Front half of the shell round a robot's right upper arm. The origin is the shoulder's roll axis, which runs fore and aft (y, positive to the rear); z is up.

- Arm frame: a disc of radius 33 on the axis, front face at y −28.5. An upright with the same front face runs down from it to z −60, 40 wide at the disc and 30 from z −46. Fixing points lie 8 to each side at z −43, reached from the rear.
- Shoulder cap: radius 35.5, from y −28.7 forward. It stands still while the arm rolls from −10 to 140°.
- Shoulder bracket: stands inboard at roll 0, from 36.5 outward, up to 23 above and below the axis. It must clear the cover over the whole roll.
- Twist drive: 60 diameter, on the arm's centreline below z −60.
- Ring below: top face at z −113.5.
- The rear half meets this one at y 0.
- 100 a year.

The roll range shapes the top. At −10° the bracket's lower corner dips to about z −30 inboard, so the sleeve starts at z −37 there and slopes up to z −5 on the outboard side. Above that edge only a drum remains, radius 35.5 and flush with the shoulder cap, with a 2 mm wall that clears the frame's disc by 0.5. Its front edge lies at y −28.1, and so does the floor of the sleeve's recess for the cap, which leaves the 0.6 kept between covers that move. Flush with the frame's front face, at y −28.5, they would leave only 0.2. That is too little: the cap stands still as the drum turns, and printed edges stray by up to about 0.3, so the two could rub. The frame's upright still passes the cap's rim at that 0.2, and could rub there. This cover can't cure that: the cap's rim or the upright's face must give way by 0.4.

Below, the sleeve tapers from about 72 to 66 wide, with 2 mm walls round the 60 mm drive, and ends 0.2 above the ring.

Two bosses reach back to the frame's front face and take 2.9 tapping screws from the rear, so the front is clean. It is printed in PA12, which forms drum, sleeve and bosses in one piece.

The model, in CadQuery:

```python
"""Right front upper arm cover."""

import math
import cadquery as cq

WALL = 2
SEAM = 0.2  # each half stands back this far from a parting
GAP = 0.6  # between covers that move

SHOULDER_R = 35.5
SHOULDER_FRONT = 28.7 - GAP  # the front cap's rim, at 28.7, stands still as the drum turns
# z, half width along x, half depth along y, exponent of the superellipse
UPPER_ARM_ROWS = [(-113.3, 33, 33.5, 2.1), (-104, 34.5, 35.5, 2.2), (-85, 35, 37, 2.4), (-60, 35.2, 38, 2.6), (-30, 35.8, 38, 2.8), (-4, 36.2, 38, 2.8)]
ARM_TIES = [(x, -43) for x in (-8, 8)]
TIE_FRONT, TIE_BACK, TIE_D, TIE_LENGTH = -28.5, -16, 2.9, 22
TIE_SEAT = 3  # plastic under a cover screw's head


def section(z, w, y, n):
    """A superellipse across Z."""
    edges = []
    for high in (y, -y):
        turns = [k * math.pi / 400 for k in range(401)]
        rise = [abs(math.sin(t)) ** (2 / n) if 0 < k < 400 else 0 for k, t in enumerate(turns)]
        fine = [cq.Vector(w * math.copysign(abs(math.cos(t)) ** (2 / n), math.cos(t)), high * r, z) for t, r in zip(turns, rise)]
        run = [0]
        for a, b in zip(fine, fine[1:]):
            run.append(run[-1] + (b - a).Length)
        points = [fine[0]]
        for k in range(1, 12):
            s = run[-1] * k / 12
            i = sum(r <= s for r in run) - 1
            points.append(fine[i] + (fine[i + 1] - fine[i]) * ((s - run[i]) / (run[i + 1] - run[i])))
        points.append(fine[-1])
        ways = [cq.Vector(0, math.copysign(run[-1] / 12, way * high), 0) for way in (1, -1)]
        edges.append(cq.Edge.makeSpline(points, ways, parameters=list(range(13)), scale=False))
    return cq.Wire.assembleEdges(edges)


def row_at(rows, x):
    """The row at x, on curves that pass through the given ones and never overshoot them."""
    steps = [b[0] - a[0] for a, b in zip(rows, rows[1:])]
    rates = [[(v - u) / h for u, v in zip(a, b)] for a, b, h in zip(rows, rows[1:], steps)]
    slopes = [rates[0], *([2 * p * q / (p + q) if p * q > 0 else 0 for p, q in zip(a, b)] for a, b in zip(rates, rates[1:])), rates[-1]]
    k = min(max(sum(r[0] <= x for r in rows) - 1, 0), len(steps) - 1)
    t, h = (x - rows[k][0]) / steps[k], steps[k]
    return [(1 + 2 * t) * (1 - t) ** 2 * a + t * (1 - t) ** 2 * h * p + t * t * (3 - 2 * t) * b + t * t * (t - 1) * h * q
            for a, b, p, q in zip(rows[k], rows[k + 1], slopes[k], slopes[k + 1])]


def upper_arm_skin(wall=0.0, count=10):
    """A smooth solid through the rising rows; with wall, the room inside it, which runs past the open ends."""
    rows = UPPER_ARM_ROWS

    def slope(k, i):
        a, b = rows[max(k - 1, 0)], rows[min(k + 1, len(rows) - 1)]
        return (b[i] - a[i]) / (b[0] - a[0])

    laid = [(r[0], *(r[i] - wall * math.hypot(1, slope(k, i)) for i in (1, 2)), r[3]) for k, r in enumerate(rows)]
    past = 1 if wall else 0
    low, high = rows[0][0] - past, rows[-1][0] + past
    wires = [section(*row_at(laid, low + (high - low) * k / (count - 1))) for k in range(count)]
    return cq.Workplane(obj=cq.Solid.makeLoft(wires))


def make_left_front_upper_arm_cover():
    shoulder_room = (
        cq.Workplane("XZ")
        .polyline([(-50, -37), (-10, -37), (25, -10), (36.5, -5), (50, -5), (50, 10), (-50, 10)])
        .close()
        .extrude(50, both=True)
    )
    cap_room = cq.Workplane("XZ", origin=(0, -SHOULDER_FRONT, 0)).circle(SHOULDER_R + GAP).extrude(50 - SHOULDER_FRONT)
    drum = cq.Workplane("XZ").circle(SHOULDER_R).extrude(SHOULDER_FRONT, both=True)
    bore = cq.Workplane("XZ").circle(SHOULDER_R - WALL).extrude(50, both=True)
    arm_room = upper_arm_skin(WALL).cut(cq.Workplane("XY").box(100, 100, 46).translate((0, 0, -13)))
    passage = cq.Workplane("XY").box(48, 58, 25).translate((0, 0, -27.5))

    # All that lies before the covers' parting
    front_half = cq.Workplane("XZ", origin=(0, -SEAM, 0)).rect(200, 400).extrude(100)

    # Bosses from the cover's wall to the face of the link; the screws cut their thread in them
    ties = cq.Workplane("XZ", origin=(0, TIE_FRONT, 0)).pushPoints(ARM_TIES)
    bosses = ties.circle(1.55 * TIE_D).extrude(50).intersect(upper_arm_skin(WALL / 2))
    threads = ties.circle(0.39 * TIE_D).extrude(TIE_LENGTH - TIE_SEAT - (TIE_BACK - TIE_FRONT) + 0.7)

    return (
        upper_arm_skin()
        .cut(shoulder_room)
        .cut(cap_room)
        .union(drum)
        .cut(arm_room)
        .cut(bore)
        .cut(passage)
        .intersect(front_half)
        .union(bosses)
        .cut(threads)
    )


result = make_left_front_upper_arm_cover().mirror("YZ")
```
